Two fingers hook behind this lever and pull it through 36° to open a car door; it must match the car's bright trim. Taken from the pivot axis and the grip's mid-plane, it turns on a 7.88 mm pin, between a bracket wall 7.9 mm to one side and a spring coil 7.9 mm to the other. A 4.76 mm latch rod with a 10 mm clip hooks in from the wall's side, 22.3 mm towards the latch and 32 mm down. The rest stop is a face falling 30° towards the latch, 25.8 mm along and 21.6 mm down; the end stop is an upright edge 12 mm along on the grip's side, 21 to 23 mm down. A 1.8 mm spring leg, sloping down at 54° and passing 5.35 mm from the axis, pushes up with about 28 N. The grip takes 200 N at 70 mm, and 20,000 levers are needed yearly.

A curved grip, a hub, an arm and two stop faces in one piece suit a die casting, and 20,000 a year carries the die. Zinc ZP5 takes bright plating of copper, nickel and chromium. At 200 N the stress is estimated at 225 MPa, near yield, so the load needs a test.

The grip is 14.4 mm wide and cored from below. Without the 1.5 mm raised panel on top, its roof grows from 1.5 mm near the tip to 3.8 mm at the heel, with the bending moment. Edges where fingers lie are rounded, and the sides have 1° of draft.

Bosses of 12 mm bring the hub to 15.7 mm, which leaves 0.1 mm at the wall. The 8 mm bore is reamed, with a countersunk mouth that leads the pin in.

The arm ends in a flat eye, 3.6 mm thick and 10 mm round, to suit the clip. Its 5 mm hole gives the rod 0.24 mm of play before plating. A lug hooks over the spring leg, and a finger on the wall's side meets the end stop.

The part in CadQuery (millimetres):

```python
"""Lever."""

from math import cos, radians, sin, sqrt, tan
import cadquery as cq

SHEET = 2
PIVOT_Z = 21
BORE_D = 8
BAY_X0 = -12
LIP_X1 = 28.7
LIP_ANGLE = 30
GRIP_W = 14.4
SIDE = GRIP_W / 2
CROWN_X, CROWN_Z, CROWN_R = -41.5, 13.2, 260  # summit and radius of the grip's face
TIP_X, TIP_R, HEEL_X, HEEL_R = -89.4, 1.3, 5.6, 4
DRAFT, DRAFT_Z = 1, 15  # widths hold at this height
EDGE_R, SMALL_R = 1, 0.6
PANEL_X0, PANEL_X1, PANEL_W, PANEL_H = -86, -12.6, 10.8, 1.5
CHEEK, CORE_X0, CORE_X1, SKIRT_Z = 4.3, -82, 5.6, -4.5  # the cored underside
TIP_ROOF, HEEL_ROOF = 1.5, 3.8  # the roof thickens with the bending moment
ARM_ANGLE, ARM_TOP, ARM_UNDER, ARM_END = 54, 7, -6.4, 34  # the arm is measured along and across its slope
EYE_ALONG, EYE_ACROSS, EYE_R = 39, -0.8, 5
EYE_Y, EYE_W, CRANK_ALONG = -2.5, 3.6, 30  # the arm's end is cranked toward the wall
ROD_D, ROD_MOUTH_D = 5, 5.8  # the car's 3/16 inch latch rod hooks in from the wall's side
LAND_X0, LAND_X1 = 24.4, 27.1  # the flat that meets the rest stop
LUG_X0, LUG_X1, LUG_Y, LUG_Z, LUG_TOP, HOOK_W = 14.2, 19.5, -13.4, -17.2, 7.6, 2.4
BOSS_D, BOSS_Y0, BOSS_Y1, MOUTH_D = 12, -7.9, 7.8, 9.6  # thrust bosses; the mouth of the one at the wall leads the pin in
SWING, FINGER_W = 36, 5.2  # a finger on the wall's side ends the swing on the end stop
HEEL = [(8.7, 4, 5), (9.2, -2.1, 3)]
HUB = [(8.4, -9.5, 2), (-6.4, -9.5, 6)]
UNDERSIDE = [(-14.4, 5.7, 7), (-36, 8.3, 200), (-66, 9, 80), (-86.6, 3.6, 2)]
FINGER_BACK = [(7, -27, 1.2), (7.8, 3.5, 0), (4, 8.2, 0), (-11, 8.2, 0)]  # runs up into the roof
COIL_D = 12.5
MOVING_LEG = 32


def outline(corners, arch=None):
    """A face through the corners, each rounded by its radius. With arch, its first side is an arc of that radius."""
    points = [corner[:2] for corner in corners]
    path = cq.Workplane("XY").moveTo(*points[0])
    if arch:
        path = path.radiusArc(points[1], arch)
    wire = path.polyline(points[2 if arch else 1:], includeCurrent=True).close().val()
    face = cq.Sketch().face(wire)
    for u, v, radius in corners:
        if radius:
            face = face.reset().vertices(cq.selectors.NearestToPointSelector((u, v, 0))).fillet(radius)
    return face.reset()


def turned(u, v, angle):
    return u * cos(radians(angle)) - v * sin(radians(angle)), u * sin(radians(angle)) + v * cos(radians(angle))


def under_lip(x):
    """The height of the rest stop's face at x, from a level PIVOT_Z below the pivot axis."""
    return (LIP_X1 - x) * tan(radians(LIP_ANGLE)) - SHEET / cos(radians(LIP_ANGLE))


def on_crown(x, rise=0):
    """The point at x on the grip's face, or on a face that lies so much above it."""
    return x, CROWN_Z - CROWN_R + sqrt((CROWN_R + rise) ** 2 - (x - CROWN_X) ** 2)


def on_arm(along, across):
    return turned(along, across, -ARM_ANGLE)


def on_slope(x, across=ARM_TOP):
    """The point at x on the arm's upper edge, or on a line parallel to it."""
    return x, across / cos(radians(ARM_ANGLE)) - x * tan(radians(ARM_ANGLE))


def rod_hole(side):
    """The middle of the rod hole, on the eye's near (-1) or far (1) face."""
    x, z = on_arm(EYE_ALONG, EYE_ACROSS)
    return x, EYE_Y + side * EYE_W / 2, z


def plate(profile, y0, y1, draft=DRAFT):
    """The side profile from y0 to y1, narrowing downward by the draft."""
    depth = 60
    lean = depth * tan(radians(draft))
    wedge = (
        cq.Workplane("YZ", origin=(2 * TIP_X, 0, 0))
        .polyline([(y0, DRAFT_Z), (y0 + lean, DRAFT_Z - depth), (y1 - lean, DRAFT_Z - depth), (y1, DRAFT_Z)])
        .close()
        .extrude(-4 * TIP_X)
    )
    return cq.Workplane("XZ", origin=(0, GRIP_W, 0)).placeSketch(profile).extrude(2 * GRIP_W).intersect(wedge)


NEAR, FAR = 0, -1


def rim(part, *ends):
    """The edges round the part's near or far side face, or both."""
    sides = (
        part.faces("%PLANE")
        .filter(lambda face: abs(face.normalAt().y) > 0.9)
        .sort(lambda face: face.Center().y)
        .vals()
    )
    return part.newObject([edge for end in ends for edge in sides[end].outerWire().Edges()])


as_cast = False

mid_cheek = SIDE - CHEEK / 2

# the room under the grip and between the cheeks
room = [(*on_crown(CORE_X0, -TIP_ROOF), 1.5), (*on_crown(CORE_X1 - 2, -HEEL_ROOF), 2), (CORE_X1 + 0.5, 2.5, 3),
        (CORE_X1 + 1, SKIRT_Z, 0.8), (20, SKIRT_Z, 0), (20, -20, 0), (CORE_X0 - 2, -20, 0)]
core = plate(outline(room, CROWN_R), CHEEK - SIDE, SIDE - CHEEK, -DRAFT)
core = rim(core, NEAR, FAR).fillet(SMALL_R)

root_x = HEEL[0][0]
corners = [(ARM_END, ARM_TOP, 1.2), (ARM_END, ARM_UNDER, 1.2), (0, ARM_UNDER, 0)]
root = [(root_x - 0.8, 4.6, 0), (*on_slope(root_x), 6)]
arm = plate(outline(root + [(*on_arm(along, across), r) for along, across, r in corners]), -SIDE, CHEEK - SIDE)
arm = rim(arm, FAR).fillet(SMALL_R)

# the eye is flat on both sides, for the rod's clip
land = [(x, under_lip(x) - PIVOT_Z, 0.8) for x in (LAND_X0, LAND_X1)]
eye_x, _, eye_z = rod_hole(1)
# the side that comes down from the land runs into the eye's round just above its middle
side_x, side_z = LAND_X1 - eye_x - EYE_R, land[1][1] - eye_z
part_way = -2 * EYE_R * side_x / (side_x ** 2 + side_z ** 2)
eye_profile = outline([(eye_x + EYE_R + part_way * side_x, eye_z + part_way * side_z, 0),
                       (*on_arm(EYE_ALONG, EYE_ACROSS - EYE_R), 0),
                       (*on_arm(CRANK_ALONG, EYE_ACROSS - EYE_R), 1), (*on_arm(CRANK_ALONG, ARM_TOP - 0.7), 1),
                       *land], EYE_R)
eye = cq.Workplane("XZ", origin=(0, EYE_Y + EYE_W / 2, 0)).placeSketch(eye_profile).extrude(EYE_W)
eye = rim(eye, NEAR, FAR).fillet(SMALL_R)

# the finger carries on the hub's slope; at full pull its face lies flat on the end stop
face = [(*turned(BAY_X0, z - PIVOT_Z, SWING), r) for z, r in [(1.5, 4), (-3.5, 1.5)]]
slope = [(*((a + b) / 2 for a, b in zip(UNDERSIDE[0][:2], HUB[-1][:2])), 0), (*HUB[-1][:2], 20)]
finger = plate(outline(face + FINGER_BACK + slope), SIDE - FINGER_W, SIDE)
finger = rim(finger, NEAR).fillet(SMALL_R)

# the lug hooks over the spring's moving leg
roof = [(*on_slope(x, LUG_TOP), 0.8) for x in (LUG_X0, LUG_X1)]
lug = plate(outline([*roof, (LUG_X1, LUG_Z, 0.8), (LUG_X0, LUG_Z, 2.5)]), LUG_Y, -mid_cheek + 0.8)
lug = rim(lug, NEAR, FAR).fillet(SMALL_R)
groove = [(*on_arm(along, across), 0) for along, across in [(0, COIL_D / 2), (MOVING_LEG, COIL_D / 2), (MOVING_LEG, 0), (0, 0)]]
lug = lug.cut(plate(outline(groove), LUG_Y + HOOK_W, 0, -DRAFT))

top = [(*on_crown(x, PANEL_H), 1.2) for x in (PANEL_X0, PANEL_X1)]
sunk = [(*on_crown(x, -PANEL_H), 0) for x in (PANEL_X1 + 0.3, CROWN_X, PANEL_X0 - 0.3)]
panel = plate(outline(top + sunk, CROWN_R + PANEL_H), -PANEL_W / 2, PANEL_W / 2, -2 * DRAFT)
panel = rim(panel, NEAR, FAR).filter(lambda e: e.Center().z > on_crown(e.Center().x, -1)[1]).fillet(EDGE_R)

grip = [(*on_crown(TIP_X), TIP_R), (*on_crown(HEEL_X), HEEL_R), *HEEL, *HUB, *UNDERSIDE]
lever = plate(outline(grip, CROWN_R), -SIDE, SIDE)
skin = lever.val().Shells()[0]
lever = lever.cut(core)
# the mouth of the room, where the fingers lie
lever = (
    lever.edges(cq.selectors.BoxSelector((TIP_X, -CHEEK, -PIVOT_Z), (PIVOT_Z, CHEEK, PIVOT_Z), boundingbox=True))
    .filter(lambda e: skin.distance(cq.Vertex.makeVertex(*e.positionAt(0.5).toTuple())) < 0.01)
    .fillet(SMALL_R)
)
lever = lever.union(arm).union(finger)
lever = rim(lever, NEAR, FAR).fillet(EDGE_R)
lever = lever.union(panel).union(lug).union(eye)
for start, end in (-mid_cheek, BOSS_Y0), (mid_cheek, BOSS_Y1):  # thrust bosses
    lever = lever.union(cq.Workplane("XZ", origin=(0, start, 0)).circle(BOSS_D / 2).extrude(start - end))
for side in (-1, 1):
    lever = (
        lever.copyWorkplane(cq.Workplane(cq.Plane(rod_hole(side), (1, 0, 0), (0, side, 0))))
        .pushPoints([(0, 0)])
        .cskHole(ROD_D, ROD_MOUTH_D, 90, EYE_W)
    )
if not as_cast:
    lever = (
        lever.copyWorkplane(cq.Workplane(cq.Plane((0, BOSS_Y1, 0), (1, 0, 0), (0, 1, 0))))
        .pushPoints([(0, 0)])
        .cskHole(BORE_D, MOUTH_D, 90)
    )

result = lever
```
